When a fitter opens a 230 V actuator, the solder side of its circuit board must be out of reach. The board's outer face lies at x=35.6, and its pins stand 1.5 mm proud. It sits in a plastic tray whose edge is at x=37.3 and which spans y=-64.3 to 12.8 and starts at z=9.2. The board ends at z=96. Four 2.9 mm tapping screws, with heads 5.5 wide and 2.4 high, hold board and guard together at (y,z)=(-58,72), (6.5,71.5), (6.5,20) and (-58,16). The actuator's cover leaves room to x=39.6. The guard goes on from the side, under a metal rim at z=98. Supply 20,000 a year, for up to 60 °C.

There are only 4 mm between board and cover, so the guard is a flat plate, 1.2 mm thick, with its inner face 1.9 mm off the board. That clears the pins by 0.4 mm and the tray's edge by 0.2. It covers the tray's full width and stops at z=97.8, so that it slides in under the metal rim.

Screws through the flat plate would bend it on to the pins, and their heads would hit the cover. I therefore sink four cups to the board. Each has a 1.2 mm floor that the screw clamps, and a 6 mm mouth for the head, which then stands only 0.5 mm out of the face. The same four screws hold the board, so the guard costs no fastener of its own.

Flame-retardant PC-ABS insulates and stays flat. The cups are drafted by 2 degrees and the edge by 1, so two plain mould halves make it.

The model, in CadQuery:

```python
"""Board guard. Shuts the tray over the board's live solder side; Its x, y and z run along the actuator's y, z and x; z = 0 is the board's outer face, at the actuator's x=35.6, on which the board screws clamp its four cups."""

import cadquery as cq

RIM = 98
DRAFT = 1
BOARD_X, BOARD_T, BOARD_Y, BOARD_Z = 34, 1.6, (-62, 10.5), (12, 96)
BOARD_SCREWS = [(-58, 72), (6.5, 71.5), (6.5, 20), (-58, 16)]  # their shanks keep 6 from live copper
CARRIER_WALL = 2
TRAY_X = 37.3
GUARD_WALL, GUARD_GAP, GUARD_CUP = 1.2, 0.2, 6
CARRIER_FOOT = 2.5

TRAY = (BOARD_Y[0] - 0.3 - CARRIER_WALL, BOARD_Y[1] + 0.3 + CARRIER_WALL, BOARD_Z[0] - 0.3 - CARRIER_FOOT)

y0, y1, z0 = TRAY
z1 = RIM - GUARD_GAP
under = TRAY_X + GUARD_GAP - BOARD_X - BOARD_T
top = under + GUARD_WALL

outline = cq.Sketch().rect(y1 - y0, z1 - z0).vertices().fillet(1)
plate = (
    cq.Workplane("XY", origin=((y0 + y1) / 2, (z0 + z1) / 2, under))
    .placeSketch(outline)
    .extrude(GUARD_WALL, taper=DRAFT)
)
cups = cq.Workplane("XY").pushPoints(BOARD_SCREWS).circle(GUARD_CUP / 2 + 1).extrude(under, taper=-2)
recesses = (
    cq.Workplane("XY", origin=(0, 0, GUARD_WALL))
    .pushPoints(BOARD_SCREWS)
    .circle(GUARD_CUP / 2)
    .extrude(top - GUARD_WALL, taper=-2)
)
holes = cq.Workplane("XY").pushPoints(BOARD_SCREWS).circle(1.6).extrude(top)

result = plate.union(cups).cut(recesses).cut(holes)
```
